Each of a mini quadcopter's four folding arms is a lower cup closed by this upper half, which holds the motor down and keeps the arm from folding in flight; one design should serve all four, 800,000 a year. From the pivot axis, x along the arm and z from the ground in mm, the motor (7 across, 16 long, top at z 26.7, with a 2.5 bearing nose) stands at x 20, its two 0.6 leads run side by side up the housing's inner side and along the arm's middle to the root, and the cup meets this piece at z 19.8 at x 8.4, from where the seam rises to 21.1 at x 5.9 and to 20.9 at the motor, with a 3.8 wide spine standing up inside and a 0.4 barb at z 18.85 on the motor housing's outer side. The root turns on a 3.3 boss under a ceiling at z 22 that has two grooves 0.45 deep, one 5° past the open stop and one at the folded end, 119° from that stop; the motor's reaction is up to 0.9 N mm in flight and 2.4 N mm when it stalls.

The hold against folding can be moulded in, which saves a spring on every arm. I choose injection-moulded ABS and let the roof run on past the arm's root as a tongue with an eye round the boss. Its nose carries a ridge 0.65 mm high. Between the grooves it bends 0.6 mm; with 9 mm from root to ridge and 1.45 mm thickness, that is 1.5 × 1.45 × 0.6 / 9² = 1.6 % strain at most. The tongue thins to 1.15 mm at the nose.

A 1 mm lip with a 5.3 mm hole overlaps the motor's edge by 0.85 mm and takes the propeller's pull. Four sharp ribs on a 6.9 mm circle crush onto the 7 mm can, so it can't rattle.

On the outer side two gussets carry a bar that snaps under the barb. The wall behind them is notched so that they can spring. The piece is symmetrical about the arm's middle, so it fits left and right.

CAD program (FreeCAD, mm):

```python
"""Arm top."""

import math
import FreeCAD as App
import Part
from FreeCAD import Vector

WALL = 1
DRAFT = math.tan(math.radians(1))
RIB_DRAFT = math.tan(math.radians(0.6))
GAP = 0.1  # between neighbouring mouldings
ARM = 20  # pivot to rotor
SEAM = 19.8
LUG_ROOF = 22
BOSS_D = 3.3
ARM_W, ARM_BLEND = 6, 0.35
HUB_PLAY = 0.05  # between the arm's root and the ceiling it turns under
ARM_TOP = LUG_ROOF - HUB_PLAY
ARM_RISE, RISE_FROM, RISE_TO = 1.1, 8.4, 14.6
POD_SEAM = SEAM + ARM_RISE
HUB_BORE = BOSS_D + 0.1
SPRING_W, SPRING_ROOT = 3.4, 5.9
SPRING_T, NOSE_T = 1.45, 1.15  # the spring thins from its root to its nose
EYE_R, EYE_BORE, NOSE_W, NOSE_R = 2.7, HUB_BORE + 0.1, 2.4, 3.7
RIDGE_H, RIDGE_FLAT, RIDGE_FROM, RIDGE_FLANK = 0.65, 0.3, 2.6, 48  # detent
HAUNCH = 1.3  # the seam rises by this much from RISE_FROM back to SPRING_ROOT
SPINE_W = ARM_W - 2 * WALL - 2 * GAP
SPINE_END = 14.7
POD_R = 4.6
POD_TOP = 27.7
POD_EYE_D = 5.3
FLANGE_R = 5
FLANGE_FROM = 43
BULGE = [(-3, 2.9), (-5.2, 1.3), (-5.2, -1.3), (-3, -2.9)]
CHANNEL_W, CHANNEL_R = 1.3, 4.3
MOTOR_BORE = 7.1
CRUSH, CRUSH_L = 0.05, 1.5  # only four sharp ribs reach into the can, and they flatten
LOOP_R, LOOP_HALF, LOOP_POST, LOOP_BOTTOM, GUSSET_TOP = POD_R + 0.05, 37, 12, 17.8, 24.5
POST_ROOT = POD_SEAM + WALL  # the wall is notched behind the loop's two posts, so that they bend over a greater length
MOTOR_D = 7
MOTOR_TOP = POD_TOP - WALL


def polygon(points):
    """A closed wire through the points."""
    return Part.makePolygon(points + points[:1])


def outline(corners, z, inset=0):
    """A wire at height z through anticlockwise corners, moved inward by inset."""
    points = []
    for before, here, after in zip(corners[-1:] + corners, corners, corners[1:] + corners[:1]):
        a, b = (Vector(p[1] - q[1], q[0] - p[0], 0).normalize() for p, q in ((before, here), (here, after)))
        points.append(Vector(here[0], here[1], z) + (a + b) * (inset / (1 + a.dot(b))))
    return polygon(points)


def rectangle(xs, ys):
    (x0, x1), (y0, y1) = sorted(xs), sorted(ys)
    return [(x0, y0), (x1, y0), (x1, y1), (x0, y1)]


def about(middle, width):
    return middle - width / 2, middle + width / 2


def prism(corners, root, tip, inset=0, slope=0):
    """An outline extruded from height root to height tip, narrowing by the slope of its draft."""
    ends = [outline(corners, root, inset), outline(corners, tip, inset + slope * abs(tip - root))]
    return Part.makeLoft(ends, True, True)


def turned(profile, at=(0, 0), start=0, arc=360):
    """A profile (radius, z) turned about an upright axis."""
    face = Part.Face(polygon([Vector(r, 0, z) for r, z in profile]))
    body = face.revolve(Vector(0, 0, 0), Vector(0, 0, 1), arc)
    return body.rotated(Vector(0, 0, 0), Vector(0, 0, 1), start).translated(Vector(at[0], at[1], 0))


def across(profile, width):
    """A profile (x, z) extruded to both sides of the arm's middle plane."""
    face = Part.Face(polygon([Vector(x, -width / 2, z) for x, z in profile]))
    return face.extrude(Vector(0, width, 0))


def detent_ridge(base, high, start, end):
    """A ridge that runs along x from start to end."""
    foot = RIDGE_FLAT / 2 + high / math.tan(math.radians(RIDGE_FLANK))
    profile = [(-foot, base), (foot, base), (RIDGE_FLAT / 2, base + high), (-RIDGE_FLAT / 2, base + high)]
    return Part.Face(polygon([Vector(start, y, z) for y, z in profile])).extrude(Vector(end - start, 0, 0))


def arm_line(z, start, end):
    """A line along the arm that lies at z at the root and rises toward the pod."""
    return [(x, z) for x in sorted({start, RISE_FROM})] + [(RISE_TO, z + ARM_RISE), (end, z + ARM_RISE)]


def beam(low, high, width, start, end=ARM):
    return across(arm_line(low, start, end) + arm_line(high, start, end)[::-1], width)


def haunches():
    """Toward the pivot the cup's two sides rise into the top, where the arm's moment is greatest."""
    profile = [(SPRING_ROOT, SEAM), (RISE_FROM, SEAM), (SPRING_ROOT, SEAM + HAUNCH)]
    return across(profile, ARM_W).cut(across(profile, SPINE_W))


def spring_line():
    """The underside of the detent spring, from its nose to its root."""
    return [(-NOSE_R, ARM_TOP - NOSE_T), (SPRING_ROOT, ARM_TOP - SPRING_T)]


def root_ramp(below, width):
    """Beyond the spring's root the top's roof thins to a wall, and the cup's spine rises by as much."""
    line = [(SPRING_ROOT, ARM_TOP - SPRING_T), (SPRING_ROOT + 0.5, ARM_TOP - SPRING_T), (RISE_FROM, ARM_TOP - WALL)]
    return across([(SPRING_ROOT, SEAM), *[(x, z - below) for x, z in line], (RISE_FROM, SEAM)], width)


def round_pod(corners):
    return [(ARM + x, y) for x, y in corners]


def lead_channel(root, tip):
    return prism(rectangle((ARM - CHANNEL_R, ARM), about(0, CHANNEL_W)), root, tip, -0.1, RIB_DRAFT)


def arm_top_room():
    r = MOTOR_BORE / 2
    room = turned([(0, POD_SEAM), (r + 0.15, POD_SEAM), (r + 0.05, POD_SEAM + 0.3), (r, MOTOR_TOP), (0, MOTOR_TOP)], (ARM, 0))
    parts = [lead_channel(POD_SEAM, MOTOR_TOP)]
    for start in (-LOOP_HALF, LOOP_HALF - LOOP_POST):
        parts.append(turned(rectangle((r, LOOP_R), (POD_SEAM, POST_ROOT)), (ARM, 0), start - 2, LOOP_POST + 4))
    parts.append(root_ramp(0, ARM_W - 2 * WALL))
    parts.append(beam(SEAM, ARM_TOP - WALL, ARM_W - 2 * WALL, RISE_FROM, SPINE_END + GAP))
    parts.append(beam(SEAM, ARM_TOP - WALL, CHANNEL_W, RISE_FROM))
    return room.multiFuse(parts).removeSplitter()


def crush_rib():
    """A sharp rib on the motor's bore, along z, with a lead-in from below."""
    sections = []
    for z, edge in ((MOTOR_TOP - CRUSH_L - 1, MOTOR_BORE / 2 + 0.1), (MOTOR_TOP - CRUSH_L, MOTOR_D / 2 - CRUSH), (MOTOR_TOP + GAP, MOTOR_D / 2 - CRUSH)):
        sections.append(polygon([Vector(edge, 0, z), Vector(edge + 0.5, -0.5, z), Vector(edge + 0.5, 0.5, z)]))
    return Part.makeLoft(sections, True, True)


pod = (ARM, 0)
arm = beam(SEAM, ARM_TOP, ARM_W, SPRING_ROOT)
arm = arm.makeFillet(ARM_BLEND, [edge for edge in arm.Edges if abs(edge.CenterOfMass.y) > SPINE_W / 2 and min(v.Z for v in edge.Vertexes) > ARM_TOP - GAP])
parts = [
    turned([(0, POD_SEAM), (POD_R, POD_SEAM), (POD_R - 0.1, POD_TOP), (0, POD_TOP)], pod),
    prism(round_pod(BULGE), POD_SEAM, POD_TOP, -0.1, DRAFT),
    turned(rectangle((POD_R - 0.3, FLANGE_R), (POD_SEAM, POD_SEAM + WALL)), pod, FLANGE_FROM, 360 - 2 * FLANGE_FROM),
]
# The snap loop: two gussets and a bar that hooks under the cup's barb
gusset = [(POD_R - 0.3, POST_ROOT), (LOOP_R, POST_ROOT), (LOOP_R + 0.03, LOOP_BOTTOM), (LOOP_R + WALL + 0.05, LOOP_BOTTOM), (LOOP_R + WALL - 0.05, POST_ROOT), (POD_R - 0.3, GUSSET_TOP)]
for start in (-LOOP_HALF, LOOP_HALF - LOOP_POST):
    parts.append(turned(gusset, pod, start, LOOP_POST))
parts.append(turned(rectangle((LOOP_R + 0.03, LOOP_R + WALL + 0.03), (LOOP_BOTTOM, LOOP_BOTTOM + WALL)), pod, -LOOP_HALF + LOOP_POST, 2 * (LOOP_HALF - LOOP_POST)))
arm = arm.multiFuse(parts).removeSplitter()
arm = arm.cut(arm_top_room()).cut(haunches())
arm = arm.cut(Part.makeCylinder(POD_EYE_D / 2, POD_TOP - MOTOR_TOP, Vector(ARM, 0, MOTOR_TOP)))
ribs = [crush_rib().rotated(Vector(0, 0, 0), Vector(0, 0, 1), angle).translated(Vector(ARM, 0, 0)) for angle in (45, 135, 225, 315)]
arm = arm.multiFuse(ribs).removeSplitter()

# The detent spring: a tongue between the cup's two sides, with an eye round the pivot's boss and a ridge on its nose
bottom = ARM_TOP - SPRING_T
nose = Part.makeBox(NOSE_R, NOSE_W, SPRING_T, Vector(-NOSE_R, -NOSE_W / 2, bottom))
nose = nose.makeFillet(0.4, [e for e in nose.Edges if e.BoundBox.XMax < -NOSE_R + 0.01 and e.BoundBox.ZLength > SPRING_T / 2])
tongue = Part.makeCylinder(EYE_R, SPRING_T, Vector(0, 0, bottom))
tongue = tongue.multiFuse([Part.makeBox(SPRING_ROOT, SPRING_W, SPRING_T, Vector(0, -SPRING_W / 2, bottom)), nose]).removeSplitter()
tongue = tongue.cut(Part.makeCylinder(EYE_BORE / 2, SPRING_T, Vector(0, 0, bottom)))
tongue = tongue.cut(across([*spring_line(), (-NOSE_R, bottom)], ARM_W))
arm = arm.multiFuse([tongue, detent_ridge(ARM_TOP, RIDGE_H, -NOSE_R + 0.1, -RIDGE_FROM)]).removeSplitter()

result = arm
Part.show(result)
```
